A mini servo needs a deck between motor and gears that holds every gear axis. Datum: middle of its underside, z up.

- Cover rebate above: 33.4 x 13.4, corners 1.1, 1.4 deep. Clamp screws M1.6 at (±15.2, ±5.2).
- Case pocket below: 11.8 wide, from x = −16 to 0.15, corners 2.1. Screw posts cut off its two −x corners along |x| + |y| = 18.2. From its +x end to the motor the wall's top is sunk 1 mm, 6.4 wide.
- Motor below at x = 6.95: 12 mm body up to z = 0, nose 3.6 x 0.8, M1.6 holes at (8.4, ±4); its 3.24 mm pinion reaches z = 2.6.
- A 12 mm wheel at z = 1.7 to 2.5 meshes with it, on a 1.5 mm pin at x = −0.1.
- Second 1.5 mm pin directly above the motor pinion; its gear is hollow, 5.7 inside, from z = 2.7 to 5.6.
- Output bearing at x = −8.8: bore 4, from z = 2.7 to 5.2, 160 N.
- Output's stop lug: 30 degrees wide, radius 4.8 to 5.5, lower end at z = 1.65, on the −x side at neutral. Stop it at ±75 degrees, 185 N.
- Sensor below at x = −8.8: 8 mm body, bush 3.1 up to z = 1.5, shaft 2; ears at z = −3, M1.6 at x = −14.4 and −2.6.
- Yearly: 3,000.

The stop sets the material. The lug touches a rib over 0.7 x 0.9 mm, so 185 N makes about 290 MPa. That would yield 6061-T6, so I mill the deck from 7075-T6. The rib runs out both ways beside the bearing's boss.

The plate is 1.5 mm thick, 0.1 more than the rebate's depth, so the case screws clamp it. A spigot 0.8 mm deep locates it in the pocket with 0.03 mm a side.

The pin above the motor pinion needs a bridge. A 5.4 mm tower fits inside the hollow gear with 0.15 mm a side. It is bored 3.62 mm for the pinion and cut open on one side for the wheel. Both pins press into blind 1.49 mm seats.

The bearing slips on a 3.99 mm spindle. Bored 2.2 mm for the sensor shaft, it sees 160 N x 1.25 mm = 200 N mm, only 35 MPa. Two tapped posts, 3 mm long, reach down to the sensor's ears.

The part in build123d (millimetres):

```python
"""Gear deck."""

import math
from build123d import *

LENGTH = 35
WIDTH = 15
LEAD_IN = 0.3
SPIGOT_PLAY, DECK_PLAY = 0.03, 0.04  # a side: spigot in the case's pocket; deck in the rebate of the cover, which the gear pins dowel
WALL = 0.8
SCREW_X, SCREW_Y = 15.2, 5.2  # case screws
SCREW_D = 1.6
SCREW_CLEAR = 1.8
TAP_DRILL_D = 1.25
SCREW_PLACES = [(sx * SCREW_X, sy * SCREW_Y) for sx, sy in ((-1, -1), (1, -1), (1, 1), (-1, 1))]
POST = 18.2  # x + y along the slanted face of each screw post
POCKET_R = 2.1
MESH_1 = (0.3, 8, 39, 0.8)
MESH_4 = (0.4, 12, 31, 3)
SHIFT = 0.5
OUTPUT_SHIFT = -0.25  # thicker teeth and rim on the output gear, and wider centres from it to the pin at PIN_B_X
OUTPUT_X = -8.8
PIN_B_X = OUTPUT_X + MESH_4[0] * ((MESH_4[1] + MESH_4[2]) / 2 + SHIFT + OUTPUT_SHIFT)
MOTOR_X = PIN_B_X + MESH_1[0] * (MESH_1[1] + MESH_1[2]) / 2  # the motor and pin C
PIN_SEAT_D, PIN_B_SUNK, PIN_C_SUNK = 1.49, 1.3, 1.4  # the pins are pressed home in blind seats of the deck, and dowel the cover
PIN_DRILL_D, POINT_H, PIN_IN_POINT = 1.4, 0.42, 0.15  # a pin's chamfered end stops in the cone of the drill's point
GEAR_BREAK = 0.1
LOWER_BORE = 4
SPINDLE_D = LOWER_BORE - 0.01
REBATE_R = 1.1
POCKET_X = 16
POCKET_Y = 5.9
DECK_T, DECK_SPIGOT_H = 1.5, 0.8
SPIGOT_END_X, SPIGOT_NOSE_Y, MOTOR_GAP = -2, 1.2, 0.05  # the spigot's nose is the floor of pin B's seat
STUB_D, STUB_H, STUB_SEAT_H = 5, 1.2, 2.4  # the boss under the lower bearing
STUB_BORE, STUB_CORE_D, STUB_CORE_H = 2.2, 3.15, 1.7
TOWER_D, TOWER_H, TOWER_BORE, TOWER_ROOM_H, WINDOW_X = 5.4, 3.9, 3.62, 2.8, 0.8
STOP_RIB_H, STOP_RIB_Y = 1.05, 5.8
POT_POST_D, POT_POST_H, POT_THREAD_L, POT_ROOM_D = 2.8, 3, 3.2, 8.2
MOTOR_D = 12
MOTOR_SCREW_R, MOTOR_SCREW_ANGLE = 4.25, 70  # the two holes aren't opposite, so the motor goes on one way, with its plus tag at +y
POT_EARS_X = (-5.6, 6.2)  # unequal, so it goes on one way
POT_SCREW_PLACES = [(OUTPUT_X + x, 0) for x in POT_EARS_X]
MOTOR_HOLES = [(MOTOR_SCREW_R * math.cos(math.radians(MOTOR_SCREW_ANGLE)), side * MOTOR_SCREW_R * math.sin(math.radians(MOTOR_SCREW_ANGLE))) for side in (-1, 1)]
MOTOR_SCREW_PLACES = [(MOTOR_X + x, y) for x, y in MOTOR_HOLES]
PIN_SEATS = [(PIN_B_X, DECK_T, PIN_B_SUNK - PIN_IN_POINT), (MOTOR_X, DECK_T + TOWER_H, PIN_C_SUNK - PIN_IN_POINT)]  # x, the mouth's height in the deck, depth
BASE = (Align.CENTER, Align.CENTER, Align.MIN)
HANG = (Align.CENTER, Align.CENTER, Align.MAX)


def box_corners(x0, x1, half, r):
    """Corners (x, y, radius) of a rectangle about the centre plane, anticlockwise."""
    return [(x0, -half, r), (x1, -half, r), (x1, half, r), (x0, half, r)]


def mirrored(near):
    """A whole outline from its corners on the -y side."""
    return near + [(x, -y, r) for x, y, r in reversed(near)]


INNER_X, INNER_Y = LENGTH / 2 - WALL, WIDTH / 2 - WALL
REBATE = box_corners(-INNER_X, INNER_X, INNER_Y, REBATE_R)
POT_POCKET = mirrored([(-POCKET_X, POCKET_X - POST, POCKET_R), (POCKET_Y - POST, -POCKET_Y, POCKET_R), (MOTOR_X - MOTOR_D / 2 - WALL, -POCKET_Y, POCKET_R)])
DECK_SPIGOT = mirrored(POT_POCKET[:2] + [(SPIGOT_END_X, -POCKET_Y, POCKET_R), (MOTOR_X - MOTOR_D / 2 - MOTOR_GAP + SPIGOT_PLAY, -SPIGOT_NOSE_Y, POCKET_R)])


def grown(corners, by):
    """The convex outline moved outward by a distance, or inward by a negative one."""
    out = []
    for (a, b, c) in zip(corners[-1:] + corners, corners, corners[1:] + corners[:1]):
        n, m = (Vector(q[1] - p[1], p[0] - q[0]).normalized() for p, q in ((a, b), (b, c)))
        step = (n + m) * (by / (1 + n.dot(m)))
        out.append((b[0] + step.X, b[1] + step.Y, max(b[2] + by, 0) if b[2] else 0))
    return out


def bends(corners):
    """For each corner of an outline: where its arc starts, its middle, where it ends, and its radius."""
    out = []
    for (a, b, c) in zip(corners[-1:] + corners, corners, corners[1:] + corners[:1]):
        at, r = Vector(b[:2]), b[2]
        back, on = (Vector(a[:2]) - at).normalized(), (Vector(c[:2]) - at).normalized()
        half = math.acos(back.dot(on)) / 2
        out.append((at + back * (r / math.tan(half)), at + (back + on).normalized() * (r / math.sin(half) - r), at + on * (r / math.tan(half)), r))
    return out


def outline(corners, z=0):
    """Sketch of an outline with rounded corners, at a height."""
    arcs = bends(corners)
    with BuildSketch(Plane.XY.offset(z)) as sketch:
        with BuildLine():
            for (start, middle, end, r), following in zip(arcs, arcs[1:] + arcs[:1]):
                if r:
                    ThreePointArc(start, middle, end)
                if (following[0] - end).length > 1e-6:
                    Line(end, following[0])
        make_face()
    return sketch.sketch


def circles(part, d, z):
    """The circular edges of that diameter at that height."""
    return part.edges().filter_by(GeomType.CIRCLE).filter_by(lambda e: abs(2 * e.radius - d) < 1e-3 and abs(e.arc_center.Z - z) < 1e-3)


def face_at(part, z):
    """The largest level face at that height."""
    return part.faces().filter_by(Plane.XY).filter_by(lambda f: abs(f.center().Z - z) < 1e-3).sort_by(SortBy.AREA)[-1]


with BuildPart() as deck:  # milled, so that it holds the gear centres and bears the stall force
    extrude(outline(grown(REBATE, -DECK_PLAY)), DECK_T)
    chamfer(face_at(deck, DECK_T).edges(), LEAD_IN)

    # Boss for the lower bearing, with the rib that stops the output; behind the rib there is no room for the output's lug
    with BuildSketch(Plane.XY.offset(DECK_T)) as foot:
        with Locations((OUTPUT_X, 0)):
            Circle(STUB_D / 2)
            Rectangle(STUB_D / 2, 2 * STOP_RIB_Y, align=(Align.MIN, Align.CENTER))
        fillet(foot.vertices().filter_by(lambda corner: abs(abs(corner.Y) - STUB_D / 2) < 1e-3), POCKET_R)
    extrude(amount=STOP_RIB_H)
    with Locations((OUTPUT_X, 0, DECK_T)):
        Cylinder(STUB_D / 2, STUB_H, align=BASE)
        Cylinder(SPINDLE_D / 2, STUB_H + STUB_SEAT_H, align=BASE)
    chamfer(circles(deck, SPINDLE_D, DECK_T + STUB_H + STUB_SEAT_H), LEAD_IN)

    # Tower that bridges the motor pinion and carries pin C, with its window for the first wheel
    with Locations((MOTOR_X, 0, DECK_T)):
        Cylinder(TOWER_D / 2, TOWER_H, align=BASE)
        with Locations((-WINDOW_X - TOWER_D / 2, 0)):
            Box(TOWER_D, TOWER_D, TOWER_ROOM_H - DECK_T, align=BASE, mode=Mode.SUBTRACT)
    with Locations((MOTOR_X, 0)):
        Cylinder(TOWER_BORE / 2, TOWER_ROOM_H, align=BASE, mode=Mode.SUBTRACT)
    with Locations(*MOTOR_SCREW_PLACES, *SCREW_PLACES):
        Hole(SCREW_CLEAR / 2)

    # Spigot that locates it in the middle case, with a lead-in along each side
    extrude(outline(grown(DECK_SPIGOT, -SPIGOT_PLAY)), -DECK_SPIGOT_H)
    with BuildSketch(Plane.YZ), Locations((0, -DECK_SPIGOT_H)), GridLocations(2 * (POCKET_Y - SPIGOT_PLAY), 0, 2, 1):
        RegularPolygon(LEAD_IN, 4)
    extrude(amount=INNER_X, both=True, mode=Mode.SUBTRACT)

    # Blind seats of the gear pins
    for x, mouth, depth in PIN_SEATS:
        with Locations((x, 0, mouth)):
            Cylinder(PIN_SEAT_D / 2, depth, align=HANG, mode=Mode.SUBTRACT)
            with Locations((0, 0, -depth)):
                Cone(0, PIN_DRILL_D / 2, POINT_H, align=HANG, mode=Mode.SUBTRACT)
        chamfer(circles(deck, PIN_SEAT_D, mouth), GEAR_BREAK)

    # The potentiometer's room and tapped posts
    with Locations((OUTPUT_X, 0)):
        Cylinder(POT_ROOM_D / 2, DECK_SPIGOT_H, align=HANG, mode=Mode.SUBTRACT)
        Cylinder(STUB_CORE_D / 2, STUB_CORE_H, align=BASE, mode=Mode.SUBTRACT)
        Hole(STUB_BORE / 2)
    with Locations(*POT_SCREW_PLACES):
        Cylinder(POT_POST_D / 2, POT_POST_H, align=HANG)
        Hole(TAP_DRILL_D / 2)
        with Locations((0, 0, -POT_POST_H)):
            Cylinder(SCREW_D / 2, POT_THREAD_L, align=BASE, mode=Mode.SUBTRACT)

result = deck.part
```
